We need an anchor for the return spring of a linear stage. Two go in each stage, 1,000 a year: one stands on the fixed plate, the other hangs from the moving table.

Each screws into an M2 thread, usable for at least 4 mm, in a flat face. The two faces are 4.9 mm apart, and the other plate slides past, so the post must stay within that gap. The spring's axis runs midway, 2.45 mm from either face. Its hooked eye is 0.6 mm wire with a 3.2 mm opening, and it must drop over the post from the free end and then stay put. The pull is sideways, 13 N at most. Room air, no maintenance. It is fitted from the free end, in a channel 7 mm wide.

Since the spring runs midway between the two faces, one post can serve both plates. It is turned from 303 stainless, with body, groove and M2 thread in one chucking, then slotted.

The body is 3 mm in diameter, so the 3.2 mm eye passes over it. It is 4.5 mm tall, which leaves 0.4 mm to the plate sliding past. A groove 0.9 mm wide and 2 mm in diameter, centred at 2.45 mm, takes the 0.6 mm wire and keeps it at the right height.

The stud is 4 mm long, with a relief of 1.3 mm diameter so that the shoulder seats flat. That relief is the weakest section: 13 N × 2.45 mm = 32 N·mm gives about 150 MPa.

A spanner would not fit well in the channel, so the free end has a screwdriver slot 1 mm wide and deep.

The model, in CadQuery:

```python
"""Spring post."""

import cadquery as cq

RELIEF_W, RELIEF_DEPTH = 1.1, 0.35  # thread run-out
TABLE_Z = 9.4
LAND = 0.5
CHANNEL_Z = 5
SPRING_Z = (CHANNEL_Z + TABLE_Z + LAND) / 2
POST_D, POST_H = 3, 4.5
POST_STUD = 4
POST_GROOVE_D, POST_GROOVE_W, POST_GROOVE_Z = 2, 0.9, SPRING_Z - CHANNEL_Z
SCREW_SLOT_W, SCREW_SLOT_DEPTH = 1, 1  # screwdriver slot with a round floor


def slot(z):
    """A screwdriver slot across the end at z."""
    return (
        cq.Workplane("XZ", origin=(0, 0, z))
        .slot2D(2 * SCREW_SLOT_DEPTH, SCREW_SLOT_W, 90)
        .extrude(POST_D, both=True)
    )


def stud(d, tip, shoulder):
    """Section points of a male thread, from its chamfered tip to the relief at its shoulder."""
    way, r = (1 if shoulder > tip else -1), d / 2
    return [(r - RELIEF_DEPTH, tip), (r, tip + way * RELIEF_DEPTH), (r, shoulder - way * RELIEF_W),
            (r - RELIEF_DEPTH, shoulder - way * RELIEF_W), (r - RELIEF_DEPTH, shoulder)]


r, groove = POST_D / 2, POST_GROOVE_Z
post = (
    cq.Workplane("XZ")
    .polyline([(0, -POST_STUD), *stud(2, -POST_STUD, 0), (r, 0), (r, groove - POST_GROOVE_W / 2),
               (POST_GROOVE_D / 2, groove - POST_GROOVE_W / 2), (POST_GROOVE_D / 2, groove + POST_GROOVE_W / 2),
               (r, groove + POST_GROOVE_W / 2), (r, POST_H), (0, POST_H)])
    .close()
    .revolve(360, (0, 0), (0, 1))
    .cut(slot(POST_H))
)

result = post
```
